A drone's arm folds about this upright pin, which joins it to two frame plates. Measured up from the lower plate's top face, that plate reaches down to -3.04 mm and has a 10 mm hole; the upper plate lies from 47.4 to 50.44 mm and has a 12 mm hole. The arm turns on two 12 mm bushes, at 0.2 to 7.2 and 40.2 to 47.2 mm. In flight 235 N of lift acts on the arm 485 mm from the axis. The pin must go in from above and come out again with hand tools, with the cover over it taken off; when it is on, that cover leaves 17 mm over the upper plate. It gets wet with spray chemicals. We need 1,200 a year.

The lift makes 235 x 0.485 = 114 N m, which the pin passes to the plates as a couple: 114/0.0504 = 2.3 kN at each. At the lower bush, 5.2 mm from the plate's middle, the pin bends with 12 N m. Its section there is 11.96 mm with a 6 mm threaded hole, which gives about 75 MPa, roughly a third of the yield of 303 stainless. That steel also turns well and resists the spray.

I turn it from 17 mm hexagon bar, so the head has its spanner flats without milling. The head is 4 mm high and lies on the upper plate.

The journal is 0.04 mm under size, to slide through both bushes. Below it a 9.96 mm spigot enters the lower plate. The spigot is 2.8 mm long, shorter than the plate is thick, so a washer and an M6 screw from below pull on the plate and not on the pin's end. The thread is 12 mm deep.

The part in CadQuery (millimetres):

```python
"""Pivot pin. z = 0 lies midway between the plates, 23.7 mm above the lower plate's top face."""

import math
import cadquery as cq

PITCH = {3: 0.5, 4: 0.7, 5: 0.8, 6: 1.0}  # ISO 261 coarse
SHEET = 3.04
PLATE_GAP = 47.4
PIVOT_D, PIVOT_PLAY, PIVOT_SPIGOT, PIVOT_SPIGOT_L, PIVOT_TAP = 12, 0.04, 10, 2.8, 12
PIVOT_HEAD = (17, 4)


def spun(*profile):
    """A body of revolution about z from (radius, z) corners."""
    return cq.Workplane("XZ").polyline(profile).close().revolve(360, (0, 0, 0), (0, 1, 0))


def tap_hole(d, depth):
    """A blind tapped hole going down from the origin, with the tap drill's run-out and point."""
    core, floor = (d - PITCH[d]) / 2, depth + 2 * PITCH[d]
    return spun((0, 0), (d / 2, 0), (d / 2, -depth), (core, -depth), (core, -floor), (0, -floor - 0.6 * core))


def pivot_profile():
    """From the spigot in the lower plate up to the head, which lies on the upper one."""
    journal, spigot = (PIVOT_D - PIVOT_PLAY) / 2, (PIVOT_SPIGOT - PIVOT_PLAY) / 2
    floor, deck = -PLATE_GAP / 2, PLATE_GAP / 2 + SHEET
    tip, top, flat = floor - PIVOT_SPIGOT_L, deck + PIVOT_HEAD[1], PIVOT_HEAD[0] / 2
    return [
        (spigot - 0.4, tip),
        (spigot, tip + 0.4),
        (spigot, floor),
        (journal - 0.3, floor),
        (journal, floor + 0.3),
        (journal, deck),
        (flat + 1.5, deck),
        (flat + 1.5, top - 1),
        (flat - 0.2, top),
    ]


profile = pivot_profile()
tip, top = profile[0][1], profile[-1][1]
pin = (
    cq.Workplane("XY", origin=(0, 0, tip))
    .polygon(6, PIVOT_HEAD[0] / math.cos(math.pi / 6))
    .extrude(top - tip)
    .intersect(spun((0, tip), *profile, (0, top)))
    .cut(tap_hole(6, PIVOT_TAP).rotate((0, 0, 0), (1, 0, 0), 180).translate((0, 0, tip)))
)

result = pin
```
